This housing joins a robot's elbow to its forearm. Use axis 4 as x, pointing rearward, with zero above the elbow axis and z up. The elbow reducer seats at y 72, z −150 (150 mm pilot, twelve M8 on 174 mm), and its motor opposite at y 5 (80 mm pilot, M8 on an 80 mm square); oil fills the space between. Two 78 mm square wrist motors seat at x 70, y ±42 (60 mm pilot, M5 on a 60 mm square).

The forearm bolts on at x −466 with a 56 mm spigot and eight M8 on 74 mm. A drive block 116 mm wide and 66 mm high stands inside, centred on axis 4 from x −163 to −115, and goes in from above. Two 6 mm dowels at x −147, y ±24 place it, and its motor's leads leave through a 24 mm bush in the floor at x −4, y −12. Underneath, a connector plate bolts on at x −240, z −64, and a cable clamp at x −110, z −58. For mastering, a 6 mm pin at x 0, z −269 sets the housing square to the link arm that carries the elbow. The elbow gives up to 1,400 N m, and an M16 buffer at x −123, z −109 takes 11.8 kN. Every kilogram loads the shoulder, and the arm gets washed. Yearly need: 400.

Low weight and a closed, twisting shape point to a cored sand casting in A356, heat treated to T6. Walls are 6 mm. The two end walls are 20 mm, because the motors' and the forearm's screws thread into them.

The rear is about 170 mm wide to back two 78 mm motors side by side. From there the section flows into a 120 mm round at the front, which suits the forearm's bending and torsion. The top is open over 249 × 121 mm, so the 116 mm drive block goes in from above on to a machined pad 33 mm below axis 4. A thick rim round the opening takes the cover's eight M6 screws and gives back some of the stiffness that the opening costs.

The elbow's reducer sits in a ring 202 mm across that hangs below on a broad neck. The drive passes its floor through a 44 mm hole, which the motor's spigot closes against the oil. The buffer's boss stands on the neck, beside the ring.

The model, in build123d:

```python
"""Arm housing."""

import functools
import math
from bisect import bisect
from itertools import accumulate
from typing import NamedTuple
from build123d import *

X, Y, Z = Vector(1, 0, 0), Vector(0, 1, 0), Vector(0, 0, 1)
PITCH = {3: 0.5, 4: 0.7, 5: 0.8, 6: 1, 8: 1.25, 10: 1.5, 12: 1.75, 16: 2, 20: 2.5}


class Holes(NamedTuple):
    """A pattern of like holes. kind: clear (through), sunk (flat floor), tapped (blind), tapped through or reamed."""

    at: list
    out: Vector
    d: float
    depth: float
    kind: str = "clear"
    fine: float = 0

    @property
    def pitch(self):
        return self.fine or PITCH[self.d]


class Reducer(NamedTuple):
    """A bought reducer: its flange seats on z = 0, its body lies below, its output looks up."""

    od: float
    flange: float
    pcd: float
    screws: int
    m: int
    pilot: float
    depth: float
    out_d: float
    out_z: float
    out_pcd: float
    out_screws: int
    out_m: int
    shaft: float


class Key(NamedTuple):
    """A parallel key, DIN 6885 A. sunk: the depth of its slot in the shaft; way: of its keyway in the hub."""

    width: float
    height: float
    sunk: float
    way: float
    length: float


class Motor(NamedTuple):
    """A bought servo motor: its flange seats on z = 0, its shaft points up, its connectors stand on +x."""

    side: float
    length: float
    flange: float
    pilot: float
    spigot: float
    bolts: float
    m: int
    shaft: float
    stub: float
    key: Key
    cap: float
    cap_length: float
    sockets: tuple
    apart: float = 0


def facing(origin, out):
    """The plane at origin that looks along out."""
    return Plane(origin, x_dir=Y if abs(Vector(out).X) > 0.9 else X, z_dir=out)


def on(plane, points, z=0):
    return [plane.from_local_coords((x, y, z)) for x, y in points]


def polar(r, degrees):
    return r * math.cos(math.radians(degrees)), r * math.sin(math.radians(degrees))


def ring(plane, pcd, count, z=0, start=0):
    return on(plane, [polar(pcd / 2, start + 360 * k / count) for k in range(count)], z)


def corners(wide, high=None):
    return [(i * wide / 2, j * (high or wide) / 2) for i, j in ((1, 1), (-1, 1), (-1, -1), (1, -1))]


def case_threads(seat, unit, depth):
    return Holes(ring(seat, unit.pcd, unit.screws, start=180 / unit.screws), seat.z_dir, unit.m, depth, "tapped")


def sunk_over(holes, d, depth):
    """Counterbores or spot faces whose floors are the mouths of these holes."""
    return Holes([p + holes.out * depth for p in holes.at], holes.out, d, depth, "sunk")


def clip_threads(seat, count=1):
    return Holes(on(seat, CLIP_SCREWS[:count]), seat.z_dir, 5, 12, "tapped")


def oil_threads(at, out, wall):
    return Holes(at, out, 12, wall, "tapped through", 1.5)


def mastering_hole(at, out, depth):
    """One of two holes that a pin passes when a main axis stands in its mastering position."""
    return Holes([Vector(at)], out, 6, depth, "reamed")


def motor_threads(seat, motor, depth):
    return Holes(on(seat, corners(motor.bolts)), -seat.z_dir, motor.m, depth, "tapped")


ELBOW_OFFSET = 150
ELBOW = Reducer(196, 16, 174, 12, 8, 150, 38, 130, 36, 100, 12, 10, 36)  # cycloidal unit, axis 3
ELBOW_MOTOR = Motor(104, 168, 12, 80, 8, 80, 8, 19, 35, Key(6, 6, 3.5, 2.8, 25), 92, 62, (26, 26), 32)
WRIST_MOTOR = Motor(78, 150, 9, 60, 3, 60, 5, 12, 22, Key(4, 4, 2.5, 1.8, 12), 76, 21, (22, 22), 28)
PIN_PLAY = 0.05
REBATE = 1.4
PLUG_SEAT = 20
CLIP_BOSS, CLIP_SCREWS = 20, [(0, 0), (-18, 0)]
JOINT_SEAT = 72  # of the elbow's reducer, from the middle plane
EAR_D = 38
TAB_D = 20
TAB_T = 14
A3_STOP_R = 119
ARM_REAR, ARM_FRONT, ARM_WALL, END_WALL = 70, -466, 6, 20
ARM_ROWS = [(-470, -60, 60, 60, 2), (-420, -60, 60, 60, 2), (-350, -60, 60, 62, 2.2), (-280, -60, 57, 69, 2.9), (-210, -57, 50, 79, 4), (-120, -53, 47, 82, 5), (0, -46, 44, 85, 6), (74, -43, 43, 86, 6)]
RIM_TOP = 54
RIM_LOW = 26
RIM_X = (-218, 66)
RIM_W = 156
OPENING_X = (-200, 49)
OPENING_W = 121
A3_SEAT = facing((0, JOINT_SEAT, -ELBOW_OFFSET), Y)
RING_R, RING_RIM, RING_RECESS_R, RING_RECESS, RING_FLOOR = 101, 8, 88, 20, 30
RING_DATUM = facing((RING_R - 2.5, 0, -ELBOW_OFFSET), X)  # the housing stands on it while its front is bored
A3_MOTOR = Plane((0, 5, -ELBOW_OFFSET), x_dir=-X, z_dir=Y)
A3_PAD, A3_INPUT_HOLE = 108, 44
NECK = [(56, -30), (92, -118), (0, -150), (-66, -218), (-136, -128), (-226, -40)]
NECK_Y = (26, 64)
A3_BUFFER = on(A3_SEAT, [polar(130, 198.5)])
A3_TAB = A3_SEAT.origin - Z * A3_STOP_R  # the link's lug stands behind it when the arm is square to the link
A3_OIL = oil_threads(on(facing((0, RING_RECESS - 3, -ELBOW_OFFSET), -Y), [polar(66, 0), polar(66, 270)]), -Y, RING_FLOOR - RING_RECESS + 4)  # filler and drain
A3_OIL_SEATS = sunk_over(A3_OIL, PLUG_SEAT, 1)
MOTOR_Y = 42
COUPLING_HOLE = 26
A4_MOTOR, A5_MOTOR = [Plane((ARM_REAR, y, 0), x_dir=-Z, z_dir=-X) for y in (-MOTOR_Y, MOTOR_Y)]
CARRIER_X = (-163, -115)
CARRIER_H = 66
CARRIER_SCREWS, CARRIER_PINS = [(-134, -24), (-134, 24)], [(-147, -24), (-147, 24)]
FLOOR = facing((0, 0, -CARRIER_H / 2), Z)
FRONT_SEAT, FRONT_PILOT, FRONT_PCD = facing((ARM_FRONT, 0, 0), -X), 56, 74
BRACKET_PAD, BRACKET_SCREWS = facing((-240, -18, -64), -Z), [(-25, 0), (25, 0)]
LEAD_HOLE, GROMMET = Vector(-4, -12, -32), 24  # for the leads of the drive block's motor
ARM_CLIP = Plane((-110, -2, -58), x_dir=-Y, z_dir=-Z)
A3_CASE_THREADS, A3_MOTOR_THREADS = case_threads(A3_SEAT, ELBOW, 21), motor_threads(A3_MOTOR, ELBOW_MOTOR, 15)
A4_MOTOR_THREADS, A5_MOTOR_THREADS = motor_threads(A4_MOTOR, WRIST_MOTOR, 13), motor_threads(A5_MOTOR, WRIST_MOTOR, 13)
COVER_SCREWS = [(x, y) for x in (36, -40, -116, -192) for y in (-69, 69)]
COVER_THREADS = Holes(on(facing((0, 0, RIM_TOP), Z), COVER_SCREWS), Z, 6, 13, "tapped")
CARRIER_THREADS = Holes(on(FLOOR, CARRIER_SCREWS), Z, 6, 13, "tapped")
FOREARM_THREADS = Holes(ring(FRONT_SEAT, FRONT_PCD, 8, start=22.5), -X, 8, END_WALL + 1, "tapped through")
BRACKET_THREADS = Holes(on(BRACKET_PAD, BRACKET_SCREWS), -Z, 6, 10, "tapped")
A3_BUFFER_THREAD = Holes(A3_BUFFER, Y, 16, 24, "tapped")
ARM_HOLES = [A3_CASE_THREADS, A3_MOTOR_THREADS, A4_MOTOR_THREADS, A5_MOTOR_THREADS, COVER_THREADS, CARRIER_THREADS, FOREARM_THREADS, BRACKET_THREADS, A3_BUFFER_THREAD,
             Holes(on(FLOOR, CARRIER_PINS), Z, 6 + PIN_PLAY, 10, "reamed"), Holes([LEAD_HOLE], Z, GROMMET, 18), clip_threads(ARM_CLIP, 2), A3_OIL, A3_OIL_SEATS, mastering_hole(A3_TAB, Y, TAB_T)]


def section(x, y0, y1, z0, z1, n, mid, slope):
    """The outline across X at x: y0 to y1 wide at height mid, z0 to z1 high. n: 2 an ellipse, 6 nearly square. Both halves lean in from mid by slope, the draft."""
    y, half, edges = (y0 + y1) / 2, (y1 - y0) / 2, []
    for high in (z1 - mid, z0 - mid):
        lean = min(slope * abs(high), 0.6 * half)
        turns = [k * math.pi / 400 for k in range(401)]
        rise = [abs(math.sin(t)) ** (2 / n) if 0 < k < 400 else 0 for k, t in enumerate(turns)]
        fine = [Vector(x, y + (half - lean * r) * math.copysign(abs(math.cos(t)) ** (2 / n), math.cos(t)), mid + high * r) for t, r in zip(turns, rise)]
        run = [0, *accumulate((b - a).length for a, b in zip(fine, fine[1:]))]
        spots = [(bisect(run, s := run[-1] * k / 12) - 1, s) for k in range(1, 12)]
        points = [fine[0], *(fine[i] + (fine[i + 1] - fine[i]) * ((s - run[i]) / (run[i + 1] - run[i])) for i, s in spots), fine[-1]]
        ways = [Vector(0, -lean, way * high).normalized() * (run[-1] / 12) for way in (1, -1)]
        edges.append(Edge.make_spline(points, ways, parameters=list(range(13)), scale=False))
    return Wire(edges)


def even(rows, count):
    """Rows at even steps, on curves that pass through the given ones and never overshoot them."""
    steps = [abs(b[0] - a[0]) for a, b in zip(rows, rows[1:])]
    rates = [[(v - u) / h for u, v in zip(a, b)] for a, b, h in zip(rows, rows[1:], steps)]
    slopes = [rates[0], *([2 * p * q / (p + q) if p * q > 0 else 0 for p, q in zip(a, b)] for a, b in zip(rates, rates[1:])), rates[-1]]
    out = []
    for i in range(count):
        s, k = i * sum(steps) / (count - 1), 0
        while k < len(steps) - 1 and s > steps[k]:
            s, k = s - steps[k], k + 1
        t, h = s / steps[k], steps[k]
        out.append([(1 + 2 * t) * (1 - t) ** 2 * a + t * (1 - t) ** 2 * h * p + t * t * (3 - 2 * t) * b + t * t * (t - 1) * h * q for a, b, p, q in zip(rows[k], rows[k + 1], slopes[k], slopes[k + 1])])
    return out


def body(rows, at, count=14, draft=1.5):
    """A smooth solid along the plane's X through rows (x, y0, y1, z0, z1, n, mid), with draft along its Z."""
    return Solid.make_loft([at * section(*r, math.tan(math.radians(draft))) for r in even(rows, count)])


def symmetric(rows, wall=0):
    return [(x, low + wall, high - wall, wall - half, half - wall, n, 0) for x, low, high, half, n in rows]


def outline(points, plane=Plane.XY, r=0):
    """A face through these corners, rounded by r, or each by a third number of its own."""
    face = Face(Wire.make_polygon([p[:2] for p in points]))
    for p in points:
        if radius := p[2] if len(p) > 2 else r:
            face = face.fillet_2d(radius, [face.vertices().sort_by_distance((*p[:2], 0))[0]])
    return plane * (face if face.normal_at().Z > 0 else -face)


def turn(points, plane=Plane.XY, mode=Mode.ADD):
    """Revolves the profile (radius, height) about the plane's normal."""
    half = Plane(plane.origin, x_dir=plane.x_dir, z_dir=-plane.y_dir)
    revolve(outline(points, half), Axis(plane.origin, plane.z_dir), mode=mode)


def bore(plane, d, depth, lead=0.5, above=0):
    """A seat that goes into the plane, with a lead-in."""
    turn([(0, above), *([(d / 2 + lead, above)] if above else []), (d / 2 + lead, 0), *([(d / 2, -lead)] if lead else []), (d / 2, -depth), (0, -depth)], plane, Mode.SUBTRACT)


def rounded_box(wide, high, r, plane):
    return outline(corners(wide, high), plane, r)


def disc(d, plane):
    return plane * Face(Wire.make_circle(d / 2))


def clip_boss(seat):
    """The face under a clamp's two screws."""
    reach = -CLIP_SCREWS[1][0]
    return rounded_box(CLIP_BOSS + reach, CLIP_BOSS, 9, seat.shift_origin(seat.origin - seat.x_dir * reach / 2))


class Gasket(NamedTuple):
    """A foam frame round an opening. It lies in a rebate of the face that the cover seats on."""

    opening: Face
    width: float
    face: Plane

    @property
    def rim(self):
        return Face(self.opening.outer_wire().offset_2d(self.width))

    @property
    def floor(self):
        return self.face.offset(-REBATE)


def rebate(seal):
    extrude(seal.floor * seal.rim, REBATE, seal.face.z_dir, mode=Mode.SUBTRACT)


def drill(patterns, pointed=False):
    """Cuts hole patterns. A blind thread's tap drill goes three pitches deeper. pointed: they end in the drill's point."""
    tools = []
    for h in patterns:
        for p in h.at:
            way = Plane(p, z_dir=-h.out)
            hole = Solid.make_cylinder(h.d / 2, h.depth, way)
            hole = hole.fuse(Solid.make_cone(h.d / 2, 0, 0.3 * h.d, way.offset(h.depth))) if pointed else hole
            tools.append(hole.fuse(Solid.make_cylinder((h.d - h.pitch) / 2, h.depth + 3 * h.pitch, way)) if h.kind == "tapped" else hole)
    add(tools, mode=Mode.SUBTRACT)


def key_solid(length, width, height):
    with BuildPart() as key:
        with BuildSketch():
            SlotOverall(length, width)
        extrude(amount=height)
    return key.part


def ear(at, seat, d, t):
    """It stands out from the hub round a reducer's seat."""
    toward = (seat.origin - at).normalized()
    with Locations(Plane(at + toward * 18, x_dir=toward, z_dir=-Y)):
        add(key_solid(d + 36, d, t))


def back_of(seat):
    return Plane(seat.origin, x_dir=seat.x_dir, z_dir=-seat.z_dir)


def between(x_range, wide, r, z):
    return rounded_box(x_range[1] - x_range[0], wide, r, Plane((sum(x_range) / 2, 0, z)))


ARM_SEAL = Gasket(between(OPENING_X, OPENING_W, 10, 0), 3.5, Plane.XY.offset(RIM_TOP))


@functools.cache
def arm_skin():
    """With the stock that its two ends are faced from."""
    with BuildPart() as skin:
        add(body(symmetric(ARM_ROWS), Plane.XZ))
        extrude(between(RIM_X, RIM_W, 14, RIM_LOW), RIM_TOP - RIM_LOW)
        turn([(0, RING_RECESS), (RING_RECESS_R - 4, RING_RECESS, 4), (RING_RECESS_R, RING_RIM, 2), (RING_R - 2, RING_RIM, 5), (RING_R, JOINT_SEAT), (0, JOINT_SEAT)], facing((0, 0, -ELBOW_OFFSET), Y))
        extrude(outline(NECK, Plane.XZ.offset(-NECK_Y[1]), 20), NECK_Y[1] - NECK_Y[0])
        extrude(rounded_box(A3_PAD, A3_PAD, 12, A3_MOTOR), 18)
        extrude(disc(EAR_D, facing(A3_BUFFER[0], -Y)), 14)
        ear(A3_TAB, A3_SEAT, TAB_D, TAB_T)
        extrude(rounded_box(76, 26, 8, BRACKET_PAD), -16)
        extrude(clip_boss(ARM_CLIP), -10)
        extrude([disc(PLUG_SEAT + 8, facing(plug - Y, Y)) for plug in A3_OIL.at], 6)
    return skin.part


@functools.cache
def arm_rooms():
    """The trough for the wrist's drive, and the room behind the elbow's reducer."""
    with BuildPart() as trough:
        add(body(symmetric(ARM_ROWS, ARM_WALL), Plane.XZ))
        split(bisect_by=Plane.YZ.offset(ARM_REAR - END_WALL), keep=Keep.BOTTOM)
        split(bisect_by=Plane.YZ.offset(ARM_FRONT + END_WALL))
        extrude(between((RIM_X[0], RIM_X[1]), RIM_W + 10, 14, RIM_LOW + 6), 40, mode=Mode.SUBTRACT)  # the rim
        extrude(between(OPENING_X, OPENING_W, 10, 10), RIM_TOP + 20)
        extrude(between(CARRIER_X, 70, 8, FLOOR.origin.Z), -30, mode=Mode.SUBTRACT)  # pad under the carrier
        extrude(rounded_box(76, 26, 8, BRACKET_PAD), -18, mode=Mode.SUBTRACT)
        extrude(clip_boss(ARM_CLIP), -18, mode=Mode.SUBTRACT)
    with BuildPart() as gear:
        turn([(0, 30), (ELBOW.pilot / 2 - 3, 30), (ELBOW.pilot / 2 - 3, RING_FLOOR - JOINT_SEAT), (0, RING_FLOOR - JOINT_SEAT)], A3_SEAT)
    return [trough.part, gear.part]


with BuildPart() as housing:
    add(arm_skin())
    add(arm_rooms(), mode=Mode.SUBTRACT)
    extrude(rounded_box(130, 190, 0, A4_MOTOR.shift_origin((ARM_REAR, 0, 0))), -20, mode=Mode.SUBTRACT)
    for plane in (FRONT_SEAT, RING_DATUM):
        split(bisect_by=plane, keep=Keep.BOTTOM)
    bore(A3_SEAT, ELBOW.pilot, JOINT_SEAT - RING_FLOOR, 1)
    bore(back_of(A3_MOTOR), ELBOW_MOTOR.pilot, ELBOW_MOTOR.spigot + 1, 1)
    bore(back_of(A3_MOTOR), A3_INPUT_HOLE, RING_FLOOR, 0)
    for motor in (A4_MOTOR, A5_MOTOR):
        bore(back_of(motor), WRIST_MOTOR.pilot, WRIST_MOTOR.spigot + 1)
        bore(back_of(motor), COUPLING_HOLE, END_WALL + 1, 0)
    bore(FRONT_SEAT, FRONT_PILOT, END_WALL + 1)
    rebate(ARM_SEAL)
    drill(ARM_HOLES)

result = housing.part
```
